- Turns a baler model's crankshaft from its power take-off, and drives the plunger's connecting rod.
- Datum: the point where the crankshaft and PTO axes cross at 90 degrees. Distances run along the crankshaft.
- Crankshaft: 3.0 mm, knurled, from a shoulder at 4.0 to its end at 9.3 mm.
- Pinion: 10 straight bevel teeth, module 0.8. Addendum 0.88, dedendum 0.72, tooth thickness 1.28 mm. Its teeth reach 5.0 mm from its axis and end 9.6 mm from the datum. Ratio 10:24.
- Rod: 38 mm between eyes, inner face at 9.7 mm. It turns on a 2 mm shoulder pin that seats at 9.5 mm, with a knurled tip 1.5 mm across and 2.8 mm long.
- The plunger must travel 26 mm, on a line 3 mm above the crankshaft.
- A bearing block stands 17 mm from the crankshaft's axis.
- Load: 200 N mm from a finger on the flywheel.
- Never oiled. 10,000 a year.

Gear and crank sit side by side on one short shaft end, so I make them one acetal moulding. It runs dry against a metal pinion and needs only one seat on the shaft.

The gear has 24 teeth. The pinion's teeth are thick and tall, so mine are thin and low: 1.04 mm thick with 0.52 mm addendum. That leaves 0.19 mm of backlash and 0.2 mm at the pinion's roots.

A 13 mm throw gives the 26 mm stroke. The arm is 5.2 mm wide and ends 15.6 mm from the axis, 1.4 mm inside the bearing block. Its back starts at 5.5 mm, so it passes over the pinion's teeth with 0.5 mm to spare. It is 4 mm thick, enough to hold the whole pin tip, and a slot in its face thins the thick middle.

With 200 N mm the pin sees 200 / 13 = 15 N at right angles to the arm. The bores are 2.95 and 1.45 mm, each 0.05 mm under its steel, and the knurls bite.

CAD program (FreeCAD, mm):

```python
"""Crank gear. Bevel gear and crank in one."""

import FreeCAD as App
import Part
from FreeCAD import Vector
from math import acos, atan2, cos, degrees, radians, sin, tan

DRAFT = 1
PIN_SEAT = 1.45
PLAY = 0.2
LIP = 10.5
SEAM = -LIP
CRANKSHAFT_SEAT = 2.95
JOURNAL_Y = (-18.8, -6.5)
THROW = 13
ROD_Y = -0.8
BEVEL_MODULE, PINION_TEETH, GEAR_TEETH = 0.8, 10, 24
CRANK_BACK = 5.5
PLUNGER_WEB = ROD_Y - PLAY
CRANK_FACE = PLUNGER_WEB - SEAM
PTO_RISE = 3


def polar(r, angle, centre=(0, 0)):
    return centre[0] + r * cos(radians(angle)), centre[1] + r * sin(radians(angle))


def tooth(plane, r, thickness, addendum, dedendum):
    """A 20 degree involute tooth that stands on the x axis, with its pitch point at the plane's origin."""
    base = r * cos(radians(20))

    def involute(radius):
        a = acos(min(base / radius, 1))
        return tan(a) - a

    flank = [
        polar(radius, degrees(thickness / 2 / r + involute(r) - involute(radius)), (-r, 0))
        for radius in (r - dedendum, r, r + addendum)
    ]
    other = [(x, -y) for x, y in flank]
    foot = [(other[0][0] - 0.4, other[0][1]), (flank[0][0] - 0.4, flank[0][1])]
    flank, other, foot = [
        [plane.multVec(Vector(x, y, 0)) for x, y in points] for points in (flank, other, foot)
    ]
    return Part.Wire([
        Part.Arc(*flank).toShape(),
        Part.LineSegment(flank[2], other[2]).toShape(),
        Part.Arc(other[2], other[1], other[0]).toShape(),
        Part.LineSegment(other[0], foot[0]).toShape(),
        Part.LineSegment(foot[0], foot[1]).toShape(),
        Part.LineSegment(foot[1], flank[0]).toShape(),
    ])


def bevel_teeth(teeth, mate, thickness, addendum, dedendum, start):
    """Straight bevel teeth on their root cone, with the apex at the origin; the tooth's sizes are in modules."""
    m, cone = BEVEL_MODULE, atan2(teeth, mate)
    r = m * teeth / 2 / cos(cone)
    plane = App.Placement(
        Vector(m * teeth / 2, 0, m * mate / 2), App.Rotation(Vector(0, 1, 0), degrees(cone))
    )
    section = tooth(plane, r, thickness * m, addendum * m, dedendum * m)
    one = Part.makeLoft([section.scaled(f) for f in (0.7, 1.15)], True)
    ring = [one.rotated(Vector(0, 0, 0), Vector(0, 0, 1), start + i * 360 / teeth) for i in range(teeth)]
    root = (m * teeth / 2 - dedendum * m * cos(cone), m * mate / 2 + dedendum * m * sin(cone))
    return ring, [(root[0] * f, root[1] * f) for f in (0.7, 1.15)]


def drafted_slot(y1, y2, z, height, bottom, top):
    """An upright slot along y between two end centres, with its end radii at the bottom and the top."""
    up = Vector(0, 0, 1)
    near = Part.makeCone(bottom, top, height, Vector(0, y1, z), up, 180).rotated(Vector(0, y1, z), up, 180)
    far = Part.makeCone(bottom, top, height, Vector(0, y2, z), up, 180)
    outline = Part.makePolygon([
        Vector(-bottom, y1, z),
        Vector(bottom, y1, z),
        Vector(top, y1, z + height),
        Vector(-top, y1, z + height),
        Vector(-bottom, y1, z),
    ])
    middle = Part.Face(outline).extrude(Vector(0, y2 - y1, 0))
    return middle.fuse([near, far]).removeSplitter()


teeth, (toe, heel) = bevel_teeth(GEAR_TEETH, PINION_TEETH, 1.3, 0.65, 1.35, 180 + PTO_RISE + 180 / GEAR_TEETH)

profile = [
    Vector(x, 0, z)
    for x, z in [
        (0, JOURNAL_Y[1] - SEAM),
        (3, JOURNAL_Y[1] - SEAM),
        (3.1, 4.8),
        (toe[0] - 0.5, 4.8),
        toe,
        heel,
        (heel[0], 7),
        (0, 7),
    ]
]
gear = (
    Part.Face(Part.makePolygon(profile + profile[:1]))
    .revolve(Vector(0, 0, 0), Vector(0, 0, 1), 360)
    .fuse(teeth)
    .common(Part.makeCylinder(19.6 / 2, 7))
)

height = CRANK_FACE - CRANK_BACK
crank = drafted_slot(0, THROW, CRANK_BACK, height, 5.2 / 2, 5.2 / 2 - height * tan(radians(DRAFT)))

depth = CRANK_FACE - 7
pocket = drafted_slot(5, THROW - 3.5, 7, depth, 2 / 2 - depth * tan(radians(DRAFT)), 2 / 2)

seats = [
    Part.makeCylinder(CRANKSHAFT_SEAT / 2, CRANK_FACE),
    Part.makeCylinder(PIN_SEAT / 2, CRANK_FACE, Vector(0, THROW, 0)),
]

result = gear.fuse(crank).cut(pocket).cut(seats)
Part.show(result)
```
